- Two of these tie the halves of a door knob set together through the door; 400,000 a year.
- Datum: the inner face of the outer chassis, 1.9 mm thick, with a 5.6 mm hole. Distances run into the door.
- Headroom on the chassis's far side is 1.8 mm.
- A locating plate lies from 0 to 1.5 mm, with a notch 6.7 mm wide and 0.8 mm corner radii.
- From 8.6 to 10.5 mm a lock slide's fork, 7.1 mm wide, pushes sideways with 633 N.
- Turn stops on a drive plate strike the post from 11.9 to 13.8 mm. Those on the far knob's drive plate strike it from 30.2 to 32.1 mm on the thinnest door and from 40.2 to 42.1 mm on the thickest.
- Further in, the post passes 6.8 mm holes in the latch.
- An M4 screw comes from the other side. Its tip reaches 26.5 mm on the thinnest door and 36.5 mm on the thickest.
- The opposite chassis is 44 mm away at the nearest. Its locating plate lies 1.5 mm nearer, with the same notch in line with the post.
- Pull along the post: 550 N. Indoor use.

The side push wants flat faces and a solid section; the latch wants a round shank. Cold heading gives both in one blank of C10C steel, soft enough to rivet.

The first 11 mm is a 6.5 mm square that fits the locating plate's notch and meets the fork flat on flat. Bending at the plate is 633 N x 8 mm, about 115 MPa. Beyond it the shank is 6.5 mm round.

A 5.5 mm tenon passes through the chassis and is riveted to a head 1.2 mm high, inside the 1.8 mm available.

The length is 42.5 mm, which clears the opposite chassis by 1.5 mm on the thinnest door and leaves 6 mm of thread in use on the thickest. There the post still reaches 0.4 mm past the far turn stops. The M4 thread is 18 mm deep, 2 mm more than the screw ever reaches, and stops well short of the square. Zinc plating suits indoor use.

CAD program (OpenSCAD, mm):

```openscad
/* Post. Its square neck is keyed in the locating plate, and gives the locking slide flat faces to bear on.
   Z = 0 is the inner face of the outer chassis; the brief's distances into the door run toward -Z. */

$fn = 96;
eps = 0.01;

DRIVE_T = 1.9;
POST_D = 6.5;
POST_L = 42.5;
POST_R = 0.5;
SQUARE_L = 11;
SQUARE_R = 0.8;
TENON_D = 5.5;
POST_HEAD_D = 7.5;
POST_HEAD = 1.2;
TAP_DEPTH = 18;
DRILL_D = 3.3;
DRILL_DEPTH = 20.5;
SCREW_D = 4;

riveted = true;


module rod(diameter, z0, z1) {
    translate([0, 0, z0])
        cylinder(d = diameter, h = z1 - z0);
}

// A stud through a plate from z0 to z1: with its head, or with the tail that makes it.
module rivet(diameter, z0, z1, head, high, closed) {
    if (closed) {
        rod(diameter, z0, z1);
        rod(head, z1, z1 + high);
    } else {
        rod(diameter, z0, z1 + high * pow(head / diameter, 2));
    }
}

// A rod with its lower rim rounded to radius r.
module rounded_rod(diameter, z0, z1, r) {
    rotate_extrude()
        polygon(concat(
            [[0, z1], [0, z0]],
            [for (i = [0 : 24])
                let (a = -90 + i * 90 / 24)
                [diameter / 2 - r + r * cos(a), z0 + r + r * sin(a)]],
            [[diameter / 2, z1]]
        ));
}

module square_neck() {
    translate([0, 0, -SQUARE_L])
        linear_extrude(height = SQUARE_L)
            offset(r = SQUARE_R)
                offset(delta = -SQUARE_R)
                    square(POST_D, center = true);
}

module bore() {
    rotate_extrude()
        polygon([
            [0, -POST_L - eps],
            [SCREW_D / 2, -POST_L - eps],
            [SCREW_D / 2, TAP_DEPTH - POST_L],
            [DRILL_D / 2, TAP_DEPTH - POST_L],
            [DRILL_D / 2, DRILL_DEPTH - POST_L],
            [0, DRILL_DEPTH - POST_L + 0.3 * DRILL_D]
        ]);
}

module post() {
    difference() {
        union() {
            rounded_rod(POST_D, -POST_L, -SQUARE_L, POST_R);
            square_neck();
            rivet(TENON_D, 0, DRIVE_T, POST_HEAD_D, POST_HEAD, riveted);
        }
        bore();
    }
}

post();
```
